The foot of a 50 kg walking robot hangs in a yoke that rolls 20° each way about a fore-and-aft axis. A drive holds the yoke behind the ankle. Your part holds it in front. Measure from the ankle's centre.

- The ankle's fixed pin has a 20 mm journal from 41 to 48 mm ahead, behind it a 23 mm shoulder. Use our stock bearing 6804 (20 × 32 × 7).
- The yoke's bottom bar ends 43 mm ahead. It is 48 mm wide and lies 47 to 55 mm below the axis, with two M4 threads 13 mm either side of centre, 51 mm below.
- A light front cap needs one M3 thread, 33 mm below the axis. Inside it you have room to 60 mm ahead.

With the robot on its toe edge, the bar pushes your part up with 830 N; allow double for landings. Indoor use. We need six a year.

Up to 1,660 N must pass from the bar to the bearing without relying on two M4 screws. So the inner face has a 2 mm step that sits on top of the bar. Over 42 mm of width that is 84 mm², or 20 MPa, and the screws only clamp.

The plate is 9 mm thick: a 7.3 mm deep seat for the bearing, and a 1.7 mm lip with a 28 mm bore that stops the outer ring. The seat is 32.04 mm, which leaves a film for bonding the ring in. A round head of 21 mm radius keeps 5 mm of metal round the seat, and a post of the same 42 mm width runs straight down to the bar.

At six a year I mill it from 7075-T6 plate. Seat, step and all holes are open to the inner face, so they can be cut from one side.

The model, in CadQuery:

```python
"""Ankle cheek. +y runs down from the roll axis and +z ahead; z = 0 is the inner face, 41 mm ahead of the ankle's centre."""

import cadquery as cq

CLEAR = {2: 2.4, 2.5: 2.9, 3: 3.4, 4: 4.5, 5: 5.5}
BEARING_OUTSIDE, BEARING_WIDTH = 32, 7  # 6804, ISO 15
LEAD_IN = 0.5
GLUE_GAP = 0.04
END_PLAY = 0.3
SEAT_D = BEARING_OUTSIDE + GLUE_GAP  # outer rings are bonded in
SEAT_DEPTH = BEARING_WIDTH + END_PLAY
TRUNNION_LIP = 28
CHEEK_INNER_T, CHEEK_SEAT = 9, 2
YOKE_ANKLE, YOKE_ANKLE_T, YOKE_WIDTH, YOKE_CHEEK_R, YOKE_SCREWS = 55, 8, 48, 21, 13
CAP_SCREW_Z = -33

bar_y = YOKE_ANKLE - YOKE_ANKLE_T / 2

# A disc at the origin, on a post that runs along +y
cheek = (
    cq.Workplane("XY")
    .moveTo(-YOKE_CHEEK_R, 0)
    .threePointArc((0, -YOKE_CHEEK_R), (YOKE_CHEEK_R, 0))
    .lineTo(YOKE_CHEEK_R, YOKE_ANKLE)
    .lineTo(-YOKE_CHEEK_R, YOKE_ANKLE)
    .close()
    .extrude(CHEEK_INNER_T)
)

# Step for the yoke's bar
bar = (
    cq.Workplane("XY")
    .center(0, bar_y)
    .rect(2 * YOKE_WIDTH, YOKE_ANKLE_T)
    .extrude(CHEEK_SEAT)
)
cheek = cheek.cut(bar)

# A bore with a lead-in, and the lip behind the bearing
idler_seat = (
    cq.Workplane("XZ")
    .polyline([
        (0, 0),
        (SEAT_D / 2 + LEAD_IN, 0),
        (SEAT_D / 2, LEAD_IN),
        (SEAT_D / 2, SEAT_DEPTH),
        (TRUNNION_LIP / 2, SEAT_DEPTH),
        (TRUNNION_LIP / 2, CHEEK_INNER_T),
        (0, CHEEK_INNER_T),
    ])
    .close()
    .revolve(360, (0, 0), (0, 1))
)
cheek = cheek.cut(idler_seat)

# Yoke screws and cap screw
yoke_screws = (
    cq.Workplane("XY")
    .pushPoints([(side * YOKE_SCREWS, bar_y) for side in (-1, 1)])
    .circle(CLEAR[4] / 2)
    .extrude(CHEEK_INNER_T)
)
cap_screw = cq.Workplane("XY").center(0, -CAP_SCREW_Z).circle(3 / 2).extrude(CHEEK_INNER_T)

result = cheek.cut(yoke_screws).cut(cap_screw)
```
